A metal cutting band saw for workshops rolls on four plain wheels, two to an axle. The axle stands still and its wheels turn on it.

- Base: a folded sheet box, 544 mm wide outside, with walls 2.5 mm thick.
- Wheels: diameter 125 mm, bore 12 mm, 24 mm wide. One runs just outside each wall and must not rub on it.
- Each wheel is kept on by an M12 washer, 2.5 mm thick, and a split pin of 3.2 mm.
- Load: with coolant and stock the saw weighs 255 kg. On an uneven floor two opposite wheels carry it all, 1.25 kN each.
- The saw is pushed by hand, a few metres at a time, over floors wet with coolant.
- 3,000 axles a year.

The wheels overhang the base, and 2.5 mm sheet can't hold a stub axle against bending. So one bar runs through both walls and is welded into them. It carries the bending itself, and the sheet only has to hold it up.

I take 16 mm bar in S235 and turn only its ends, to journals of 11.8 mm that run in the 12 mm bores. With the load in the middle of the wheel, 12 mm from the shoulder, the journal sees 1,250 × 12 / 161 mm³ = 93 MPa, well below the yield point of 235.

The thick part is 545 mm long, so each shoulder stands 0.5 mm outside the base and keeps the wheel off the wall. That leaves no room for a weld bead, so the bar is welded to the walls on their inside only. The journals are 35 mm long. Their cross holes lie 28.4 mm from the shoulder, which leaves wheel and washer about 0.6 mm of end play: 0.3 mm up to the hole's edge, and 0.3 mm that the pin, at most 2.9 mm thick, has in its hole. The ends are chamfered by 1 mm.

The model, in build123d:

```python
"""Axle."""

from functools import cache
from build123d import *

ADD = Mode.ADD
CUT = Mode.SUBTRACT
X, Y, Z = Vector(1, 0, 0), Vector(0, 1, 0), Vector(0, 0, 1)
ORIGIN = (0, 0, 0)
SIDES = (-1, 1)


def at(point, way=Z, across=None):
    """The place with its origin at point, its z along way and its x along across."""
    way = Vector(way).normalized()
    guide = Vector(across) if across is not None else (Y if abs(way.X) > 0.9 else X)
    return Plane(origin=point, x_dir=guide - way * guide.dot(way), z_dir=way).location


def spot(frame, point=ORIGIN):
    return (frame * Pos(point)).position


def heading(frame, way):
    return spot(frame, way) - spot(frame)


WASHER = {6: (6.4, 12, 1.6), 8: (8.4, 16, 1.6), 10: (10.5, 20, 2), 12: (13, 24, 2.5), 16: (17, 30, 3)}
WASHER_T = {size: sizes[2] for size, sizes in WASHER.items()}
BASE_W = 544
FLOOR_WHEEL_W = 24
AXLE_D = 16
STUB_D = 12
STUB_L = 35
WHEEL_Y = BASE_W / 2 + 0.5
WHEEL_WASHER_Y = WHEEL_Y + FLOOR_WHEEL_W + 0.3
SPLIT_PIN_Y = WHEEL_WASHER_Y + WASHER_T[12] + 1.6


def outline(corners):
    """A sketch through corners (x, y), or (x, y, radius) where they are rounded."""
    with BuildSketch() as sketch:
        with BuildLine():
            Polyline(*[corner[:2] for corner in corners], close=True)
        make_face()
        for x, y, radius in (corner for corner in corners if len(corner) > 2):
            fillet(sketch.vertices().sort_by_distance((x, y, 0))[0], radius)
    return sketch.sketch


def bosses(diameter, places, way, length, mode=ADD):
    with Locations(*[at(place, way) for place in places]):
        Cylinder(diameter / 2, length, align=(Align.CENTER, Align.CENTER, Align.MIN), mode=mode)


def holes(diameter, places, way, depth):
    bosses(diameter, places, way, depth, CUT)


def turned(profile, mode=ADD, frame=Pos(), arc=360):
    """Revolves corners (radius, z) about the frame's z."""
    sketch = outline(profile) if isinstance(profile, list) else profile
    revolve(frame * Plane.XZ.location * sketch, Axis(spot(frame), heading(frame, Z)), arc, mode=mode)


def stepped(start, *steps, ease=0.5):
    """The profile of a shaft from start through steps (diameter, end), chamfered at both ends."""
    corners, z = [], start
    for diameter, end in steps:
        corners, z = corners + [(diameter / 2, z), (diameter / 2, end)], end
    first, last = corners[0][0], corners[-1][0]
    return [(0, start), (first - ease, start), (first, start + ease), *corners[1:-1], (last, z - ease), (last - ease, z), (0, z)]


@cache
def make_axle():
    with BuildPart() as axle:
        turned(stepped(-WHEEL_Y - STUB_L, (STUB_D - 0.2, -WHEEL_Y), (AXLE_D, WHEEL_Y), (STUB_D - 0.2, WHEEL_Y + STUB_L), ease=1))
        holes(3.2, [(-STUB_D, 0, b * SPLIT_PIN_Y) for b in SIDES], X, 2 * STUB_D)
    return axle.part


result = make_axle()
```
